- Throws soft foam discs, 43 mm across and 4 mm thick, which slide flat on a deck.
- Datum: the roller's axis, at the deck's top face; z up.
- Axle: ground steel, 2 mm, ending at z 9.1. It turns at up to 10,000 rpm.
- A bush's housing, 7.8 mm across, rises to z 0.5 round the axle.
- Across the channel a free wheel of 6 mm radius has its axis 61.5 mm away. The disc should be squeezed by about 3 mm between the two.
- A cover lies at z 12.2.
- The drive gives the roller only 0.8 mN m steadily, so the roller is brought up to speed before each shot.
- Yearly quantity: 40,000.

The squeeze fixes the radius: 61.5 − 6 − (43 − 3) = 15.5 mm. At 10,000 rpm the rim then moves at 16 m/s.

The motor can't drive a disc directly, since 0.8 mN m is only 0.05 N at the rim. The throw comes from the energy in the turning roller, so its mass belongs at the rim. I hollow it from below and leave a rim of 2 mm, a top of 1.6 mm and a slim hub. The rim's own pull is about 1,410 × 16² = 0.4 MPa, which is nothing for acetal.

Forty upright grooves, about half a millimetre deep, let the hard rim bite on foam. The roller starts at z 0.8, clear of the bush's housing, and ends at z 10.5.

The bore is 1.95 mm for a press fit and 8.3 mm long, so the roller sits square on its axle. A small hole through the top lets the air out as the axle goes in.

The part in build123d (millimetres):

```python
"""Roller, about its axle's axis. The deck's top face, the brief's z 0, is at z = 74 here."""

import math
from build123d import *

THIN = 1.6
SLIM = math.tan(math.radians(0.6))
AXLE_R = 1
AXLE_GRIP = 0.025
ROLLER_R = 15.5
ROLLER_LOW = 74.8
ROLLER_TOP = 84.5
AXLE_TOP = 83.1


def join(*solids):
    add(list(solids))


def cut(*solids):
    add(list(solids), mode=Mode.SUBTRACT)


def polar(r, degrees, at=(0, 0)):
    return at[0] + r * math.cos(math.radians(degrees)), at[1] + r * math.sin(math.radians(degrees))


def corners(outline, z, inset, insets):
    """Start, end, centre and turn of each corner, moved inward by inset. A radius that any of the insets uses up is left sharp."""
    if sum(a[0] * b[1] - a[1] * b[0] for a, b in zip(outline, outline[1:] + outline[:1])) < 0:
        outline = outline[::-1]
    points, found = [Vector(p[0], p[1], z) for p in outline], []
    for k, point in enumerate(points):
        u, v = (point - points[k - 1]).normalized(), (points[(k + 1) % len(points)] - point).normalized()
        n, m = Vector(-u.Y, u.X), Vector(-v.Y, v.X)
        turn, r = math.atan2(u.cross(v).Z, u.dot(v)), (*outline[k], 0)[2]
        side, tip = math.copysign(1, turn), point + (n + m) * (inset / (1 + n.dot(m)))
        r = r - side * inset if r and all(r - side * d > 0.15 for d in insets) else 0
        run = r * math.tan(abs(turn) / 2)
        found.append((tip - u * run, tip + v * run, tip - u * run + n * (side * r), math.degrees(turn) if r else 0, v))
    for (_, end, _, _, v), (start, *_) in zip(found, found[1:] + found[:1]):
        assert (start - end).dot(v) > 1e-4, f"the side after {end} is used up"
    return [c[:4] for c in found]


def stack(outline, *levels):
    """An outline extruded through levels (z, inset): draft and chamfers in one feature, with true planes and cones."""
    rings, faces = [corners(outline, z, d, [d for _, d in levels]) for z, d in levels], []
    for low, high in zip(rings, rings[1:]):
        for k, (start, end, centre, turn) in enumerate(low):
            if turn:
                faces.append(Face.revolve(Edge.make_line(start, high[k][0]), abs(turn), Axis(centre, (0, 0, turn))))
            faces.append(Face(Wire.make_polygon([low[k - 1][1], start, high[k][0], high[k - 1][1]])))
    for ring in (rings[0], rings[-1]):
        edges = []
        for k, (start, end, centre, turn) in enumerate(ring):
            edges.append(Edge.make_line(ring[k - 1][1], start))
            if turn:
                edges.append(Edge.make_three_point_arc(start, centre + (start - centre).rotate(Axis.Z, turn / 2), end))
        faces.append(Face(Wire(edges)))
    return Solid(Shell(faces))


def turned(profile, at=(0, 0), start=0, angle=360):
    """A profile (r, z) revolved about the upright through at."""
    with BuildPart(mode=Mode.PRIVATE) as feature:
        with BuildSketch(Plane((*at, 0), x_dir=(*polar(1, start), 0), z_dir=(*polar(1, start - 90), 0))):
            Polygon(*profile, align=None)
        revolve(axis=Axis((*at, 0), (0, 0, 1)), revolution_arc=angle)
    return feature.solid()


def post(at, r, root, tip, edge=0):
    """A drafted boss, or the hole of a core pin, with radius r at its tip."""
    up = math.copysign(1, tip - root)
    return turned([(0, root), (r + abs(tip - root) * SLIM, root), *([(r, tip - up * edge)] if edge else []), (r - edge, tip), (0, tip)], at)


def pin(at, r, root, tip, edge=0):
    """A straight pin or hole, with a lead-in at its tip."""
    up = math.copysign(1, tip - root)
    return turned([(0, root), (r, root), *([(r, tip - up * edge)] if edge else []), (r - edge, tip), (0, tip)], at)


def ring_of(count, solid, at=(0, 0), start=0):
    return [solid.rotate(Axis((*at, 0), (0, 0, 1)), start + 360 * k / count) for k in range(count)]


def shaft_bore(mouth, end):
    """A press fit on a 2 mm shaft, with a lead-in."""
    r, way = AXLE_R - AXLE_GRIP, math.copysign(1, end - mouth)
    return turned([(0, mouth), (r + 0.35, mouth), (r, mouth + 0.5 * way), (r, end), (0, end)])


with BuildPart() as roller:
    join(post((0, 0), ROLLER_R - 0.05, ROLLER_LOW, ROLLER_TOP, 0.3))
    cut(*ring_of(40, stack([(ROLLER_R - 0.55, 0), (ROLLER_R + 0.5, -0.75), (ROLLER_R + 0.5, 0.75)], (ROLLER_LOW - 1, 0.06), (ROLLER_TOP + 1, -0.06))),
        turned([(2.6, ROLLER_LOW - 1), (ROLLER_R - 1.9, ROLLER_LOW - 1), (ROLLER_R - 2.05, ROLLER_TOP - THIN), (2.75, ROLLER_TOP - THIN)]),
        shaft_bore(ROLLER_LOW, AXLE_TOP), pin((0, 0), 0.7, 70, 90))

result = roller.part
```
